- Carries one finger of a parallel gripper and slides ±2.07 mm along x. Two are used, the second turned 180° about z.
- Datum: midway between two fixed axles at x = ±10, z = 0, jaw at mid-stroke.
- Each axle offers this jaw a roller, 5.96 mm across and 2.9 wide, centred at y = −6.96.
- Channel: 17 mm wide, floor at z = −6.5, top at z = 14.
- A lever 10.9 mm wide, centred in y, swings below z = 11.2. It drives a 3 x 16 mm dowel held in the jaw at x = −10, z = 9.
- Finger: two M4 threads along x, 10 mm apart, 4 mm below the jaw's top.
- Load: 122 N along x at z = 55. At the ends of travel the tilted lever also presses up or down on the dowel with 28 N.
- Stay within x = ±16.9 and below z = 31; the gripping face stays behind x = −2.07.
- Greased, indoors. 2,000 a year.

The finger's moment sets the shape. A plate 3 mm thick and 33.5 mm long runs along one wall, so it reaches both rollers, 20 mm apart, and at mid-stroke each takes 122 × 46/20 = 281 N. The opposite leg is short and ends at z = 6, 0.5 mm above the other jaw's plate, which passes beneath it.

The roller slots are 6 mm wide with 4.5 mm of run for 4.14 mm of travel. The lever's push along z raises one roller's load to 306 N and its contact pressure to about 1,300 MPa, so the jaw is 42CrMo4, milled from bar, with its plate induction hardened and ground. Nickel plating keeps off rust.

A 3.5 mm bridge joins plate and leg over the lever. The finger tab is 5 mm thick; across its M4 holes it sees about 117 MPa. The width of 16.92 mm leaves 0.08 mm of side play before plating. Chamfers on the plate's lower corners help it into the channel.

The model, in CadQuery:

```python
"""Jaw. Tab, bridge, short leg at +y and slotted plate at -y."""

import cadquery as cq

BODY_H = 59
CHANNEL_W, CHANNEL_DEPTH = 17, 20.5
FLOOR_Z = BODY_H - CHANNEL_DEPTH
MOUTH = 0.3  # lead-in chamfer of holes and slots
HINGE_X, HINGE_Z = 10, 45
LINK_ARM = 9
LINK_PIN_D = 3
PRESS = 0.02
JAW_W = CHANNEL_W - 0.08  # ground; its nickel leaves 0.07 of play between the channel's lapped walls, which the mounting screws draw inward
JAW_HALF_L, HEAD_L = 16.75, 14.5
SHOULDER_Z, BRIDGE_T, LEG_T = 15, 3.5, 3
TAB_T, TAB_H, TAB_CORNER, TAB_FILLET = 5, 8.5, 0.6, 0.5
FINGER_THREAD, FINGER_PITCH, FINGER_DROP, FINGER_MOUTH = 4, 10, 4, 0.2
FLOOR_GAP = 0.4  # under plate and lever, which stand on the channel's floor until the hinge pins lift them
PLATE_BOTTOM, PLATE_TOP, LEG_BOTTOM = FLOOR_Z + FLOOR_GAP - HINGE_Z, 5.5, 6
PLATE_LEAD = 0.6  # lead-ins of the plate's lower corners and of its inner face
PLATE_FILLET, LEG_CHAMFER, LEG_RELIEF = 2, 2, 0.1
TRACK_W, TRACK_RUN = 6, 4.5  # roller slots, whose ends seat the rollers for the hinge pins
JAW_EDGE = 0.3
GRIP_X = HEAD_L - JAW_HALF_L
TAB_BACK, TAB_TOP = GRIP_X - TAB_T, SHOULDER_Z + TAB_H
FINGER_YS, FINGER_Z = (-FINGER_PITCH / 2, FINGER_PITCH / 2), TAB_TOP - FINGER_DROP
JAW_INSIDE = JAW_W - 2 * LEG_T
HINGE_XS = (-HINGE_X, HINGE_X)


def facing(origin, normal):
    """A place on an upright face, with z pointing out of the metal."""
    return cq.Workplane(cq.Plane(origin, (0, 0, 1), normal))


def chamfered_hole(part, place, d, depth, mouth=MOUTH):
    return part.copyWorkplane(place).pushPoints([(0, 0)]).cskHole(d, d + 2 * mouth, 90, depth)


jaw = (
    cq.Workplane("XZ")
    .polyline([(-JAW_HALF_L, PLATE_BOTTOM), (JAW_HALF_L, PLATE_BOTTOM), (JAW_HALF_L, PLATE_TOP), (GRIP_X, PLATE_TOP),
               (GRIP_X, TAB_TOP), (TAB_BACK, TAB_TOP), (TAB_BACK, SHOULDER_Z), (-JAW_HALF_L, SHOULDER_Z)])
    .close()
    .extrude(JAW_W / 2, both=True)
    .edges(cq.selectors.NearestToPointSelector((GRIP_X, 0, PLATE_TOP))).fillet(PLATE_FILLET)
    .edges(cq.selectors.NearestToPointSelector((TAB_BACK, 0, SHOULDER_Z))).fillet(TAB_FILLET)
)

# Broken edges down the tab's back, along the shoulder, down both ends and along the tab's top
shoulder = jaw.edges("|X").filter(lambda edge: abs(edge.Center().z - SHOULDER_Z) < 0.1)
uprights = jaw.edges("|Z and (<X or >X)")
jaw = jaw.newObject(shoulder.vals() + uprights.vals()).chamfer(JAW_EDGE)
jaw = jaw.cut(
    cq.Workplane("YZ")
    .pushPoints([(side * JAW_W / 2, TAB_TOP) for side in (-1, 1)])
    .polygon(4, 2 * TAB_CORNER)
    .extrude(JAW_HALF_L, both=True)
)

# Only the plate runs the whole length; the other jaw's plate passes under the short leg
beside_plate = (
    cq.Workplane("XZ", origin=(0, -JAW_INSIDE / 2, 0))
    .polyline([
        (-JAW_HALF_L, PLATE_BOTTOM), (JAW_HALF_L, PLATE_BOTTOM), (JAW_HALF_L, LEG_BOTTOM + LEG_CHAMFER),
        (GRIP_X, LEG_BOTTOM + LEG_CHAMFER), (GRIP_X - LEG_CHAMFER, LEG_BOTTOM), (-JAW_HALF_L, LEG_BOTTOM)])
    .close()
    .extrude(-JAW_W)
)
jaw = jaw.cut(beside_plate)

# Room for the lever under the bridge; it bears on the plate and clears the short leg
jaw = jaw.cut(
    cq.Workplane("XY", origin=(0, LEG_RELIEF / 2, PLATE_BOTTOM))
    .box(2 * JAW_HALF_L, JAW_INSIDE + LEG_RELIEF, SHOULDER_Z - BRIDGE_T - PLATE_BOTTOM, centered=(True, True, False))
)

# Lead-ins that take the plate onto the channel's floor and past the other jaw's lever
jaw = jaw.cut(
    cq.Workplane("XZ")
    .pushPoints([(side * JAW_HALF_L, PLATE_BOTTOM) for side in (-1, 1)])
    .polygon(4, 2 * PLATE_LEAD)
    .extrude(JAW_W)
)
jaw = jaw.cut(
    cq.Workplane("XY", origin=(JAW_HALF_L, -JAW_INSIDE / 2, PLATE_BOTTOM))
    .polygon(4, 2 * PLATE_LEAD)
    .extrude(PLATE_TOP - PLATE_BOTTOM)
)

# Roller slots
jaw = jaw.cut(
    cq.Workplane("XZ")
    .pushPoints([(x, 0) for x in HINGE_XS])
    .slot2D(TRACK_RUN + TRACK_W, TRACK_W)
    .extrude(JAW_W)
)
jaw = jaw.newObject([edge for slot in jaw.faces("<Y").val().innerWires() for edge in slot.Edges()]).chamfer(MOUTH)

# Link pin hole through both legs
for side in (-1, 1):
    jaw = chamfered_hole(jaw, facing((-HINGE_X, side * JAW_W / 2, LINK_ARM), (0, side, 0)), LINK_PIN_D - PRESS, JAW_W / 2)

# Finger holes
for x, out in ((TAB_BACK, -1), (GRIP_X, 1)):
    for y in FINGER_YS:
        jaw = chamfered_hole(jaw, facing((x, y, FINGER_Z), (out, 0, 0)), FINGER_THREAD, TAB_T, FINGER_MOUTH)

result = jaw
```
